One half of the ball-shaped housing for a drone's camera: the half at x > 0, where the ball runs on a small bearing.

Origin: the ball's centre. The ball tilts about x, and the lens looks toward −y.
- The other half meets this one at x = 0. Two 2.2 mm tapping screws at z = ±26 go through this half along x into it. There, pockets 4.6 across and 1.2 deep surround their holes.
- Camera: 26 × 28 × 26 (x, y, z), centred, with a 22 mm lens that reaches y = −34. It is glued into the other half.
- Bearing: 4 × 9 × 4, on the x axis, with its outer face at x = 30. It has to run true.
- A fork passes at x = 31 and, behind the ball, at y = 38. Its 4 mm pin goes through the bearing to x = 25.

The parts inside weigh under 0.1 kg. Spray and sun outside. 80 a year.

A thin shell with a cradle and bosses inside would need a costly mould, so at 80 a year I print it in PA12 powder. Printing can't place a bearing well enough, so its seat is milled afterwards.

The shell is 2 mm thick with a radius of 36, which leaves 2 mm to the fork behind. It is cut flat at x = 30, 1 mm from the fork's ear. Inside the flat, a 14 mm boss holds the bearing in a 9.1 mm seat, 4 deep. The 0.1 is for glue, and a 7 mm hole behind keeps the pin and inner ring free.

A rectangular frame goes round the camera's sides with 0.2 of play and has a stop 0.2 beyond its end. Closing the halves keeps the camera in, but only its glue in the other half holds it still. Half of a 22.4 mm opening lets the lens out.

The screw heads sit deep in 4.8 mm wells. Round each screw a 4.2 mm spigot stands 1 mm proud and enters the other half's pocket, so the two halves line up before the screws bite.

The part in build123d (millimetres):

```python
"""Ball pivot half."""

from build123d import *

BALL_R, BALL_FLAT, BALL_WALL, BALL_SCREW_Z = 36, 30, 2, 26
CAMERA = (26, 28, 26)
LENS_D = 22
PIVOT_BEARING, PIVOT_SEAT = (4, 9, 4), 9.1  # 684
UP = (Align.CENTER, Align.CENTER, Align.MIN)
DOWN = (Align.CENTER, Align.CENTER, Align.MAX)
CUT = Mode.SUBTRACT


def half_ball(side):
    """The shell on one side of x = 0, with the camera's cradle, two screw bosses and half of the lens opening."""
    plane = Plane.YZ if side > 0 else Plane.YZ.rotated((0, 0, 180))
    solids = []
    for wall in (0, BALL_WALL / 2, BALL_WALL):
        with BuildPart() as solid:
            with BuildSketch(Plane.XZ):
                Circle(BALL_R - wall)
                with Locations((side * (BALL_FLAT - wall) / 2, 0)):
                    Rectangle(BALL_FLAT - wall, BALL_R, align=(Align.CENTER, Align.MIN), mode=Mode.INTERSECT)
            revolve(axis=Axis.X)
        solids.append(solid.part)
    with BuildPart() as inside:
        with BuildSketch(plane.offset(4)):
            Rectangle(CAMERA[1] + 3.4, CAMERA[2] + 3.4)
            Rectangle(CAMERA[1] - 2, CAMERA[2] - 2, mode=CUT)
        extrude(amount=BALL_R)
        Box(CAMERA[0] + 0.4, CAMERA[1] + 0.4, CAMERA[2] + 0.4, mode=CUT)
        with BuildSketch(plane):
            with Locations((0, BALL_SCREW_Z), (0, -BALL_SCREW_Z)):
                Circle(3.6)
        extrude(amount=BALL_R)
        add(solids[1], mode=Mode.INTERSECT)
    with BuildPart() as half:
        add(solids[0])
        add(solids[2], mode=CUT)
        add(inside.part)
        with BuildSketch(Plane.XZ):
            Circle(LENS_D / 2 + 0.2)
        extrude(amount=BALL_R, mode=CUT)
    return half.part


BALL_SCREWS = [Pos(3, 0, s * BALL_SCREW_Z) * Rot(0, 90, 0) for s in (1, -1)]

with BuildPart() as half:
    add(half_ball(1))
    with Locations(Plane.YZ.offset(BALL_FLAT)):
        Cylinder(7, PIVOT_BEARING[2] + 2, align=DOWN)
        Cylinder(PIVOT_SEAT / 2, PIVOT_BEARING[2], align=DOWN, mode=CUT)
        Cylinder(3.5, PIVOT_BEARING[2] + 2, align=DOWN, mode=CUT)
    with Locations(*BALL_SCREWS):
        Cylinder(2.1, 4, align=DOWN)
        Cylinder(2.4, BALL_R, align=UP, mode=CUT)
        Cylinder(1.2, 4, align=DOWN, mode=CUT)

result = half.part
```
